Please design the jaw of a two-jaw gripper; one part serves both sides, 20,000 a year. Heights are from the floor of its channel, which is 13.6 mm wide. Distances are from the gripper's middle, jaws closed. The jaw moves 7.5 mm outward on two rows of crossed rollers, 3 x 2.8 mm, 6.2 mm to each side, at height 3. Fingers fit a post 10 mm along the travel and 12 mm across, with its inner face at 9.5 mm, its tip at height 34, at least 25 mm tall, and M5 threads 6 and 18 mm below the tip. A lever tip, 5.5 mm round and 4 mm thick, pushes from below at 12.26 mm, reaching height 4.3. Plates 1.2 mm thick, each on two M2 screws 3 mm to each side at height 5.6, close both ends of the roller rows; they may not cross the middle. Loads: 143 N on the finger at height 28.7, or 382 N vertically.

The rollers decide the material: 100Cr6, milled from bar, hardened along the foot, ground in the raceways and nickel plated. The post is lightly loaded, with 143 × 12.7 N mm giving about 16 MPa at the lower finger thread, its weakest section.

The foot is 26 mm long. A row rolls half the jaw's travel, 3.75 mm, and seven rollers of 3 mm leave 5 mm for it. The inner end stops 1.49 mm from the middle, so a 1.2 mm plate still fits.

Each vee is ground for a 3.004 mm square, with a run-out at its root. The outer end has lead-ins, because the rollers are loaded there.

The lever works in a blind socket, 5.65 x 6.2 mm and 5.5 mm deep, with 0.15 mm of play along the travel. Its sides leave 0.9 mm to the raceway run-outs. The M5 threads go right through the post, so fingers can be fixed from either side.

The model, in CadQuery:

```python
"""Jaw, from the middle of its post and the underside of its foot, with +X outward.

That origin is 14.485 mm from the gripper's middle and 0.3 mm above the channel's floor.
BODY_H and HEIGHT count from the gripper's base, CHANNEL_FLOOR and RACE_H from BODY_H.
"""

from math import atan, degrees, radians, sin, sqrt, tan
import cadquery as cq

PITCH = {2: 0.4, 3: 0.5, 4: 0.7, 5: 0.8, 6: 1.0}  # ISO metric coarse
RUN_OUT = 2.5  # pitches drilled beyond a blind thread
MOUTH = 0.2  # chamfer at a thread's mouth
LEAD_IN = 0.3
DRILL_POINT = 140
BODY_H = 64
STROKE = 7.7
PIVOT_X = 16
LEVER_ARM = 16
TIP_D = 5.5
TIP_PLAY = 0.15
SWING = degrees(atan(STROKE / 2 / PIVOT_X))  # to each side of upright
JAW_STROKE = 2 * LEVER_ARM * sin(radians(SWING))
CHANNEL_FLOOR = 5
RACE_Y, RACE_H, RACE_ROOT = 6.2, 8, 0.5  # middle of a roller row
RACE_RELIEF_W = 1
ROLLER_D = 3
RACE_PLAY = 0.004  # taken up by rollers graded in steps of 0.002
RACE_SQUARE = ROLLER_D + RACE_PLAY
RACE_Z = BODY_H + RACE_H
HEIGHT, GAP_CLOSED = 103, 19  # the gap's limits are 18.5 to 19.5 closed and 33.5 to 35.5 open
POST_FIT = 0.03  # the plated posts are 10 and 12, +0/-0.05
POST_T, JAW_W = 10 - POST_FIT, 12 - POST_FIT
POST_H, POST_ROOT, JAW_EDGE = 25.3, 0.5, 0.3
FOOT_L, FOOT_BEVEL, FOOT_LIFT = 26, 0.5, 0.3
JAW_X = (GAP_CLOSED + POST_T) / 2
JAW_Z = BODY_H + CHANNEL_FLOOR + FOOT_LIFT
JAW_H = HEIGHT - JAW_Z
FOOT_H = JAW_H - POST_H
JAW_RACE_H = RACE_Z - JAW_Z
JAW_RELIEF_Y = 4  # run-out for the grinding wheel
FINGER_M, FINGER_FIRST, FINGER_PITCH = 5, 6, 12  # M5 finger threads
SOCKET_X = PIVOT_X - JAW_STROKE / 2 - JAW_X
SOCKET_L, SOCKET_W, SOCKET_DEPTH, SOCKET_CORNER = TIP_D + TIP_PLAY, 6.2, 5.5, 1.1
PLATE_M = 2
PLATE_SCREW_Y = 3
PLATE_SCREW_H = 2.6
PLATE_THREAD = 4
SIDES = (1, -1)
FINGER_HOLES = [(0, 0, JAW_H - FINGER_FIRST - k * FINGER_PITCH) for k in range(2)]
PLATE_HOLES = [(0, j * PLATE_SCREW_Y, JAW_RACE_H + PLATE_SCREW_H) for j in SIDES]


def point_length(d):
    return d / 2 / tan(radians(DRILL_POINT / 2))


def rounded_rectangle(width, height, corner, rotation=0):
    return cq.Sketch().rect(width, height, angle=rotation).vertices().fillet(corner)


def flare(plane, width, height, size, corner, rotation=0):
    """Cutter for the chamfered mouth of a rectangular opening, on a plane looking inward."""
    mouth = rounded_rectangle(width + 2 * size, height + 2 * size, corner + size, rotation)
    return cq.Workplane(plane).placeSketch(mouth).extrude(size, taper=45)


def finger_thread():
    """Through thread at its major diameter, along X, with a chamfer at both mouths."""
    r, end = FINGER_M / 2, POST_T / 2
    return (
        cq.Workplane("XY")
        .polyline([
            (-end, 0), (-end, r + MOUTH), (-end + MOUTH, r),
            (end - MOUTH, r), (end, r + MOUTH), (end, 0),
        ])
        .close()
        .revolve(360, (0, 0), (1, 0))
    )


def plate_thread():
    """Thread at its major diameter, in the right end, with the tap drill's run-out below."""
    r, end = PLATE_M / 2, FOOT_L / 2
    drill = PLATE_M - PITCH[PLATE_M]
    bottom = end - PLATE_THREAD - RUN_OUT * PITCH[PLATE_M]
    return (
        cq.Workplane("XY")
        .polyline([
            (end, 0), (end, r + MOUTH), (end - MOUTH, r),
            (end - PLATE_THREAD, r), (end - PLATE_THREAD, drill / 2),
            (bottom, drill / 2), (bottom - point_length(drill), 0),
        ])
        .close()
        .revolve(360, (0, 0), (1, 0))
    )


# The inverted T
post = (
    cq.Workplane("XY")
    .box(POST_T, JAW_W, JAW_H, centered=(True, True, False))
    .edges("|Y and >Z")
    .chamfer(JAW_EDGE)
)
jaw = (
    cq.Workplane("XY")
    .box(FOOT_L, JAW_W, FOOT_H, centered=(True, True, False))
    .edges("|Y and >Z")
    .chamfer(FOOT_BEVEL)
    .union(post)
    .edges(cq.selectors.BoxSelector((-POST_T, -1, FOOT_H - 1), (POST_T, 1, FOOT_H + 1)))
    .fillet(POST_ROOT)
    .faces("|Y")
    .edges()
    .chamfer(JAW_EDGE)
)

# Raceways, with a relief at the root
races = [(j * RACE_Y, JAW_RACE_H) for j in SIDES]
raceways = (
    cq.Workplane("YZ")
    .pushPoints(races)
    .polygon(4, RACE_SQUARE * sqrt(2))
    .extrude(FOOT_L / 2, both=True)
)
reliefs = (
    cq.Workplane("YZ")
    .pushPoints(races)
    .slot2D(2 * (RACE_Y - JAW_RELIEF_Y), RACE_RELIEF_W)
    .extrude(FOOT_L / 2, both=True)
)
jaw = jaw.cut(raceways).cut(reliefs)

# Lead-ins at the outer end, where the rollers are loaded
for y, z in races:
    end_plane = cq.Plane((FOOT_L / 2, y, z), (0, 1, 0), (-1, 0, 0))
    jaw = jaw.cut(flare(end_plane, RACE_SQUARE, RACE_SQUARE, LEAD_IN, RACE_ROOT, 45))

# Socket for the lever's tip
socket_plane = cq.Plane((SOCKET_X, 0, 0), (1, 0, 0), (0, 0, 1))
socket = (
    cq.Workplane(socket_plane)
    .placeSketch(rounded_rectangle(SOCKET_L, SOCKET_W, SOCKET_CORNER))
    .extrude(SOCKET_DEPTH)
)
jaw = jaw.cut(socket).cut(flare(socket_plane, SOCKET_L, SOCKET_W, LEAD_IN, SOCKET_CORNER))

# Threads for the fingers and the stop plates
for p in FINGER_HOLES:
    jaw = jaw.cut(finger_thread().translate(p))
for p in PLATE_HOLES:
    thread = plate_thread().translate(p)
    jaw = jaw.cut(thread).cut(thread.mirror("YZ"))

result = jaw
```
